Four infrared sensors at the front of a home robot watch for stairs. Each needs a mount that aims it at the floor ahead.

- It stands on a flat steel bridge. Datum: the front one of two tapped M3 holes there; the second is 9 mm behind it, in line with the beam.
- The beam must slope 45 degrees down, and pass a point 83 ahead of the datum and 28 below the bridge's top.
- The bridge's edge lies up to 43 ahead of the datum, and the beam must clear it.
- Sensor: 16 x 42 mm foot, two M3 screws 34 apart, emitter and receiver within an 11 mm circle at its middle.
- The aim must survive bumps over door sills; the sensor weighs 6 g.
- 600 a year, indoors.

Aim is all that matters here, so one bend does the work. A foot lies on the bridge, and a tab leans forward by 45 degrees, square to the beam. The sensor sits on the tab's rear face and looks out through a 14 mm hole, which leaves 1.5 mm round its optics.

The hole is 30 mm up the tab. From there the beam crosses the level of the bridge's top 55 mm ahead of the front screw, 12 mm beyond the farthest edge. A shorter tab would bring the beam toward that edge.

I use 3 mm steel, laser cut and zinc plated. It is far stiffer than 6 g asks for, but it holds tapped M3 threads, so the sensor needs no loose nuts. The part is 22 mm wide, and the foot runs 6 mm past its rear hole.

The part in build123d (millimetres):

```python
"""Cliff bracket. Its tab leans forward, square to the beam.
x points ahead from the bend's knee, and z = 0 is the bridge's top; the datum, the front hole, lies at x = -11."""

import math
from build123d import *

PLATE = 3
BEND_R = {2: 2.5, 3: 4, 4: 4}
CLEAR = {3: 3.4, 4: 4.5, 5: 5.5, 6: 6.6}
CLIFF_PITCH, CLIFF_EYE, CLIFF_DIP, CLIFF_UP = 34, 14, 45, 30  # the front ones look so far below level, from so far up their brackets
CLIFF_BRACKET, CLIFF_FEET = (26, 22), (11, 20)


def cos(degrees):
    return math.cos(math.radians(degrees))


def sin(degrees):
    return math.sin(math.radians(degrees))


def bent(plane, t, *points):
    """The section of a folded sheet, along the middle of its thickness."""
    with BuildSketch(plane) as section:
        with BuildLine():
            FilletPolyline(*points, radius=BEND_R[t] + t / 2)
        trace(line_width=t)
    return section.sketch


CLIFF_TAB = Location((0, 0, PLATE / 2), (0, CLIFF_DIP - 90, 0)) * Pos(CLIFF_UP, 0, PLATE / 2) * Rot(0, 0, 90)  # the sensor's seat on its bracket

knee, length = Vector(0, PLATE / 2), CLIFF_UP + CLIFF_PITCH / 2 + 6
with BuildPart() as bracket:
    extrude(bent(Plane.XZ, PLATE, (-CLIFF_BRACKET[0], PLATE / 2), knee, knee + (length * sin(CLIFF_DIP), length * cos(CLIFF_DIP))), amount=CLIFF_BRACKET[1] / 2, both=True)
    with Locations(*[(-back, 0, PLATE) for back in CLIFF_FEET]):
        Hole(CLEAR[3] / 2, PLATE)
    with Locations(CLIFF_TAB):
        Hole(CLIFF_EYE / 2, PLATE)
        with GridLocations(0, CLIFF_PITCH, 1, 2):
            Hole(1.5, PLATE)  # M3

result = bracket.part
```
